- Lies behind a gantry beam and supports the still ends of two drag chains, with the cables and hoses that feed them.
- Datum: the beam's rear wall at mid-length, and the beam's underside. The beam's corners have a 16 mm radius.
- Chains: 91 wide and 36 high, with their middle 96 mm behind the wall and their lower side 27 above the underside.
- Each chain's end takes two M5 screws, 50 apart across it, at 301 mm left and 426 mm right of the middle.
- The loose lines run about 190 mm behind the wall, tied to both sides of six upright bars, 30 wide and 115 high, that are welded to the tray's floor.
- M12 screws 860 mm to each side, 20 behind the wall, are tightened from above.
- An oil pump on its bracket, about 5 kg when full, hangs on the rear edge.
- 120 a year.

Two lanes side by side, one for chains and one for loose lines, ask for a wide, shallow channel. I use 220 x 40 x 3 in S235, sawn to 1660.

The chains take the strip from 50 to 142 mm behind the beam. That leaves about 75 mm up to the rear flange for the lines. Inside, the flanges are 37 high, so a 36 mm chain lies just below the rim and cannot wander out.

The floor's underside is 24 mm above the beam's. The front flange therefore sits wholly on flat wall, clear of the 16 mm corner, and can be welded along it. The rear flange gives the pump's bracket a 40 mm face.

The ends stop at 830 mm, short of the M12 screws, so that a driver passes. The only holes are four of 5.5 mm for the chains' ends.

The model, in OpenSCAD:

```openscad
/*
X chain tray.

x runs along the beam from its middle, y to the rear, z up. The origin is in the middle of the tray's underside,
110 mm behind the beam's rear wall and 24 mm above the beam's underside.
*/

$fn = 96;
eps = 0.01;

// lists with one value per side run left, right
SIDES = [-1, 1];
CLEAR_5 = 5.5;
HEAD_X = [-540, 665];
BEAM_WIDE = 200;
BEAM_Y = 962;
BEAM_REAR = BEAM_Y + BEAM_WIDE;
X_TRAY = [220, 40, 3];  // wide, high, wall
X_TRAY_HALF = 830;
X_CHAIN_PITCH = 47;
X_CHAIN_LINKS = [[12, 10, 5], [9, 9, 2]];
X_CHAIN_SCREWS = 50;
CHAIN_SCREW = 20;  // from a chain's end
X_CHAIN_Y = 1258;
X_CHAIN_END = 70;
X_CHAIN_BEND = [for (i = [0, 1]) HEAD_X[i] + SIDES[i] * (X_CHAIN_END + X_CHAIN_LINKS[i][2] * X_CHAIN_PITCH)];
X_CHAIN_FIXED = [for (i = [0, 1]) X_CHAIN_BEND[i] - SIDES[i] * X_CHAIN_LINKS[i][0] * X_CHAIN_PITCH];
lane = X_CHAIN_Y - BEAM_REAR - X_TRAY[0] / 2;

module channel_section(wide, high, wall) {
    difference() {
        translate([-wide / 2, 0])
            square([wide, high]);
        translate([-wide / 2 + wall, wall])
            square([wide - 2 * wall, high]);
    }
}

// A section drawn along x, half to each side.
module length_of(length) {
    rotate([90, 0, 90])
        linear_extrude(height = length, center = true)
            children();
}

difference() {
    length_of(2 * X_TRAY_HALF)
        channel_section(X_TRAY[0], X_TRAY[1], X_TRAY[2]);

    for (i = [0, 1], e = SIDES)
        translate([X_CHAIN_FIXED[i] + SIDES[i] * CHAIN_SCREW, lane + e * X_CHAIN_SCREWS / 2, -eps])
            cylinder(d = CLEAR_5, h = X_TRAY[2] + 2 * eps);
}
```
